- Closes a servo's gear train, fixes the servo to a panel, supports the output bush and stops the output 95° each way.
- Datum: output axis, x toward the motor; heights from the panel face, which is also the joint with the 23 x 12.2 middle case centred at x 5.4. All in mm.
- Lips on that case locate this cover: radius 5.15 round x 0, 0.5 tall; at the motor end 10.0 wide up to x 14.0, then 6.4 wide to x 15.8, 1.8 tall.
- Panel: M2 screws at x -8.6 and 19.4, opening 23.5 x 12.8.
- Gears at x 0: 9.88 across up to 2.0; 9.62 across from 4.5 to 8.1.
- Gears at x 6.02: 9.86 across up to 0.6; 9.36 from 2.3 to 4.2; 3.72 up to 8.3.
- Gear pin, 1.0 across, at x 6.02, ends at 9.6; 23 N sideways.
- Bush 6.4 across, flange 7.0 with its top at 9.75; 40 N sideways.
- Stop lug on the output gear: radius 3.6 to 4.85, 41.5° wide, top at 9.55, opposite the pin at mid travel; 0.13 N m.
- A pinion turns above 11.3.
- Four 1.2 thread-forming screws at x -4.55 and 15.35, y ±4.55, enter by 4.2.
- 300,000 a year.

The gears and the case's lips set the inside. I mould it in ABS with 1.05 mm walls, thinned to 0.9 where a wheel passes, which gives a 5.2 radius round wheels of 4.94.

The ears lie flush with the joint, so the mould parts under them. They span 33 and are 2.2 thick, with 2.2 holes slotted out to the tips. An M2 screw is up to 1.98 across, so 2.0 holes would leave only 0.02 for any error in the 28 between them, cover and panel together; these leave 0.22.

Only the output gear and one small pinion rise high. A 12 mm tower covers the first and a narrow hump the second, and the rest of the roof stays low. The hump holds a 1.01 bore for the pin. The tower's roof has a 6.36 hole, so the bush presses in, and its top at 10.8 stays under the pinion.

Two ribs, each 25° wide, hang from the tower's roof as stops. They meet the lug over 1.25 x 1.25 mm: 130/4.2 = 31 N, or 20 MPa. The screw pilots are 1.0 across and 5.2 deep, so the screws never bottom.

CAD program (FreeCAD, mm):

```python
"""Top cover. Gear cover with the mounting ears, the seat of the output bush, the pin's socket and the two end stops.
z runs up from the servo's base, so the panel face lies at z = 16.6 (TOP_SEAM)."""

import math
import FreeCAD as App
import Part
from FreeCAD import Vector

LENGTH, WIDTH, CORNER_R = 23.0, 12.2, 1.0  # at the top seam
WALL, GEAR_WALL, DRAFT, INNER_R = 1.05, 0.9, 0.5, 0.3  # the wall is thinner where a wheel passes
TOP_SEAM = 16.6
SHOULDER = 23.4
TOWER_D, TOWER_TOP = 12.0, 27.4
HUMP_D, HUMP_TOP = 5.8, 27.0
EAR_SPAN, EAR_T, EAR_R = 33.0, 2.2, 1.0
MOUNT_PITCH, MOUNT_D, MOUNT_SLOT = 28.0, 2.2, 1.1  # the slotted mounting holes of the 9 g servo class, with clearance for M2 screws
EDGE_R = 0.3
CASE_X = (LENGTH - WIDTH) / 2  # the middle of the case
SLOPE = math.tan(math.radians(DRAFT))
DECK_TOP = 15.9
TIP_CHAMFER = 0.1
LEAD_IN = 0.3
SCREW_PILOT_D = 1.0
SCREW_PILOT_L = 5.2
SCREW_INSET = 1.55
BOSS_R = 1.3
SCREW_DX, SCREW_Y = LENGTH / 2 - SCREW_INSET, WIDTH / 2 - SCREW_INSET
SCREW_PLACES = [(CASE_X + i * SCREW_DX, j * SCREW_Y) for i in (-1, 1) for j in (-1, 1)]
PIN_X = 6.02
STAGE_4_WHEEL = 26  # teeth
SNUG = 0.01
PRESS = 0.04
END_PLAY, GAP = 0.1, 0.3  # at each end of a gear; between faces that pass each other
PIN_D = 1.0
PIN_L = 12.0
PIN_Z = 14.2
PIN_BOSS_D = 2.6
GEAR_1_FACE, GEAR_2_FACE, GEAR_3_FACE, OUTPUT_FACE = 0.9, 1.1, 1.9, 3.6
THRUST_TOP = DECK_TOP + GAP
GEAR_1_Z = THRUST_TOP + END_PLAY
GEAR_2_Z = GEAR_1_Z + GEAR_1_FACE + GAP
GEAR_3_Z = GEAR_2_Z + GEAR_2_FACE + GAP
OUTPUT_Z = GEAR_3_Z + GEAR_3_FACE + GAP
HUMP_ROOF = OUTPUT_Z + OUTPUT_FACE + GAP
BUSH_D = 6.4
FLANGE_D = 7.0
TOWER_ROOF = TOWER_TOP - WALL
STOP_AT = 95
LUG_ANGLE = 3 * 360 / STAGE_4_WHEEL
STOP_ANGLE = 25
ARC_MID = 1 - math.sqrt(0.5)  # from a square corner to the middle of its rounding, in x and in y, per unit of radius


def polar(r, angle):
    return (r * math.cos(math.radians(angle)), r * math.sin(math.radians(angle)))


def outline(z, pieces):
    """A closed wire at height z: two points make a line, three an arc."""
    edges = []
    for piece in pieces:
        points = [Vector(x, y, z) for x, y in piece]
        curve = Part.Arc(*points) if len(points) == 3 else Part.LineSegment(*points)
        edges.append(curve.toShape())
    return Part.Wire(edges)


def rounded_rectangle(z, length, width, r, inset=0.0):
    """A rounded rectangle about the middle of the case, drawn in by so much a side."""
    x0, x1 = CASE_X - length / 2 + inset, CASE_X + length / 2 - inset
    y = width / 2 - inset
    r = r - inset
    m = r * ARC_MID
    return outline(z, [
        ((x0 + r, -y), (x1 - r, -y)),
        ((x1 - r, -y), (x1 - m, -y + m), (x1, -y + r)),
        ((x1, -y + r), (x1, y - r)),
        ((x1, y - r), (x1 - m, y - m), (x1 - r, y)),
        ((x1 - r, y), (x0 + r, y)),
        ((x0 + r, y), (x0 + m, y - m), (x0, y - r)),
        ((x0, y - r), (x0, -y + r)),
        ((x0, -y + r), (x0 + m, -y + m), (x0 + r, -y)),
    ])


def slot(z, d, inset=0.0):
    """A slot from the output axis to the gear pin."""
    r = d / 2 - inset
    return outline(z, [
        ((0, -r), (PIN_X, -r)),
        ((PIN_X, -r), (PIN_X + r, 0), (PIN_X, r)),
        ((PIN_X, r), (0, r)),
        ((0, r), (-r, 0), (0, -r)),
    ])


def gear_room(z, inset=0.0):
    """The inside of the top cover: hollowed round both shafts, with two screw bosses in the far corners."""
    r, far = WIDTH / 2 - WALL - inset, LENGTH - WIDTH / 2 - WALL - inset
    boss_x, boss_y = CASE_X + SCREW_DX - BOSS_R - inset, SCREW_Y - BOSS_R - inset
    boss_r, corner_r = BOSS_R + inset, 0.4 - inset
    b, c = boss_r * ARC_MID, corner_r * ARC_MID
    wheel_r = WIDTH / 2 - GEAR_WALL - inset
    dx = math.sqrt(wheel_r ** 2 - r ** 2)  # where the round of a wheel meets the straight wall
    upper = [
        ((dx, r), (PIN_X - dx, r)),
        ((PIN_X - dx, r), (PIN_X, wheel_r), (PIN_X + dx, r)),
        ((PIN_X + dx, r), (boss_x - corner_r, r)),
        ((boss_x - corner_r, r), (boss_x - c, r - c), (boss_x, r - corner_r)),
        ((boss_x, r - corner_r), (boss_x, boss_y + boss_r)),
        ((boss_x, boss_y + boss_r), (boss_x + b, boss_y + b), (boss_x + boss_r, boss_y)),
        ((boss_x + boss_r, boss_y), (far - corner_r, boss_y)),
        ((far - corner_r, boss_y), (far - c, boss_y - c), (far, boss_y - corner_r)),
    ]
    lower = [[(x, -y) for x, y in reversed(piece)] for piece in reversed(upper)]
    end = [((far, boss_y - corner_r), (far, -boss_y + corner_r))]
    return outline(z, upper + end + lower + [((dx, -r), (-wheel_r, 0), (dx, r))])


def sector(z, r_in, r_out, middle, width):
    """A piece of a ring about the axis."""
    a, b = middle - width / 2, middle + width / 2
    return Part.Face(outline(z, [
        (polar(r_in, a), polar(r_in, middle), polar(r_in, b)),
        (polar(r_in, b), polar(r_out, b)),
        (polar(r_out, b), polar(r_out, middle), polar(r_out, a)),
        (polar(r_out, a), polar(r_in, a)),
    ]))


def bore(d, z0, z1, x=0.0, y=0.0, lead_in=LEAD_IN):
    """A bore at x, y from z0 up to z1, with a chamfer at its mouth z0, as a solid to subtract."""
    section = Part.Face(Part.makePolygon([
        Vector(0, 0, z0),
        Vector(d / 2 + lead_in, 0, z0),
        Vector(d / 2, 0, z0 + lead_in),
        Vector(d / 2, 0, z1),
        Vector(0, 0, z1),
        Vector(0, 0, z0),
    ]))
    return section.revolve(Vector(0, 0, 0), Vector(0, 0, 1), 360).translated(Vector(x, y, 0))


def round_top(shape, z, r):
    """Fillet the edges that lie at the top, z."""
    edges = [e for e in shape.Edges if all(abs(v.Z - z) < 1e-4 for v in e.Vertexes)]
    return shape.makeFillet(r, edges)


roof = SHOULDER - WALL
case_h = SHOULDER - TOP_SEAM
cover = Part.makeLoft([
    rounded_rectangle(TOP_SEAM, LENGTH, WIDTH, CORNER_R),
    rounded_rectangle(SHOULDER, LENGTH, WIDTH, CORNER_R, case_h * SLOPE),
], True, True)
cover = round_top(cover, SHOULDER, EDGE_R)

# Ears
ears = Part.makeLoft([
    rounded_rectangle(TOP_SEAM, EAR_SPAN, WIDTH, EAR_R),
    rounded_rectangle(TOP_SEAM + EAR_T, EAR_SPAN, WIDTH, EAR_R, EAR_T * SLOPE),
], True, True)
cover = cover.fuse(ears).removeSplitter()
slot_l = EAR_SPAN - MOUNT_PITCH
for side in (-1, 1):
    hole = Part.makeCylinder(MOUNT_D / 2, EAR_T, Vector(CASE_X + side * MOUNT_PITCH / 2, 0, TOP_SEAM))
    slit = Part.makeBox(slot_l, MOUNT_SLOT, EAR_T, Vector(CASE_X + side * EAR_SPAN / 2 - slot_l / 2, -MOUNT_SLOT / 2, TOP_SEAM))
    cover = cover.cut(hole.fuse(slit))

# Hump over the gear pin, tower over the output
hump = Part.makeLoft([slot(roof, HUMP_D), slot(HUMP_TOP, HUMP_D, (HUMP_TOP - roof) * SLOPE)], True, True)
cover = cover.fuse(round_top(hump, HUMP_TOP, 2 * EDGE_R)).removeSplitter()
tower_h = TOWER_TOP - roof
tower = Part.makeCone(TOWER_D / 2, TOWER_D / 2 - tower_h * SLOPE, tower_h, Vector(0, 0, roof))
cover = cover.fuse(round_top(tower, TOWER_TOP, EDGE_R)).removeSplitter()

# Room for the gears
room = Part.makeLoft([gear_room(TOP_SEAM), gear_room(roof, (roof - TOP_SEAM) * SLOPE)], True, True)
cover = cover.cut(round_top(room, roof, INNER_R))
room_r = TOWER_D / 2 - GEAR_WALL
room = Part.makeCone(room_r, room_r - SLOPE * tower_h, tower_h, Vector(0, 0, TOWER_ROOF - tower_h))
cover = cover.cut(round_top(room, TOWER_ROOF, INNER_R))
room_d = HUMP_D - 2 * GEAR_WALL
room = Part.makeLoft([slot(roof, room_d), slot(HUMP_ROOF, room_d, (HUMP_ROOF - roof) * SLOPE)], True, True)
cover = cover.cut(round_top(room, HUMP_ROOF, INNER_R / 2)).removeSplitter()

# Socket of the gear pin, and the stops for the output gear's lug
boss = Part.makeCylinder(PIN_BOSS_D / 2, TOWER_ROOF - HUMP_ROOF, Vector(PIN_X, 0, HUMP_ROOF))
cover = cover.fuse(boss).removeSplitter()
cover = cover.cut(bore(PIN_D + SNUG, HUMP_ROOF, PIN_Z + PIN_L + END_PLAY, PIN_X))
stop_z = OUTPUT_Z + OUTPUT_FACE + 2 * END_PLAY
for side in (-1, 1):
    middle = side * (180 - STOP_AT - LUG_ANGLE / 2 - STOP_ANGLE / 2)
    stop = sector(stop_z, FLANGE_D / 2 + END_PLAY, (TOWER_D - WALL) / 2, middle, STOP_ANGLE)
    cover = cover.fuse(stop.extrude(Vector(0, 0, TOWER_ROOF - stop_z))).removeSplitter()

# Seat of the bush, and the pilot holes of the case screws
cover = cover.cut(bore(BUSH_D - PRESS, TOWER_ROOF, TOWER_TOP, lead_in=TIP_CHAMFER))
for x, y in SCREW_PLACES:
    cover = cover.cut(bore(SCREW_PILOT_D, TOP_SEAM, TOP_SEAM + SCREW_PILOT_L, x, y))

result = cover.removeSplitter()
Part.show(result)
```
